Job: keep a felt-wrapped battery from sliding sideways on the floor of a mobile robot. One guide stands on each side.

Measured from the middle of the battery's place, on the floor:
- The wrapped battery's sides are at 73 mm and run to ±157 mm along the battery; the guide's inner face goes at 73.5 mm. The felt starts 6 mm above the floor.
- Screw heads 11 mm across stand 94 mm out, at 0 and ±130 mm along the battery.
- On one side a 4 mm lead crosses the floor 100 mm along from the middle.
- A motor hangs 65 mm above the floor, just outside the battery.
- Side load: 130 N, the battery's weight at 1 g.
- The battery is lowered in from above, and its felt must not be cut.
- The floor is aluminium plate. 40 guides a year.

A low stop is enough, so this is a length of stock flat bar: 6061, 6.35 × 25.4 mm, sawn to 170 mm and stood on edge. Aluminium can be welded to the floor.

The 25.4 mm height overlaps the felt by 19 mm and stays far below the motor. At 6.35 mm thick, the outer face lies at 79.9 mm, almost 9 mm short of the screw heads. The length puts the ends at ±85 mm, so the lead at 100 mm passes freely and the same piece serves both sides.

Strength is no issue: 130 N at the top edge gives 130 × 25.4 / 1,142 mm³ = 3 MPa. I choose bar with edges rounded to 1.5 mm, because the felt slides down past them whenever the battery goes in. The felt also reaches 72 mm beyond each sawn end, and a sharp end could cut it there. So the edges of both ends are filed round to 1.5 mm too, before the guide is welded down.

The model, in CadQuery:

```python
"""Battery guide. A round-edged bar that stands on the floor beside the battery.

x runs along the battery and z up. The origin is the bar's centre, 12.7 above the floor and 76.7 out from the battery's middle.
"""

import cadquery as cq

PLATE_1_4 = 6.35
GUIDE_L, GUIDE_H, GUIDE_R = 170, 25.4, 1.5

guide = (
    cq.Workplane("XY")
    .box(GUIDE_L, PLATE_1_4, GUIDE_H)
    .edges()
    .fillet(GUIDE_R)  # the sawn ends too: the felt slides down past them
)

result = guide
```
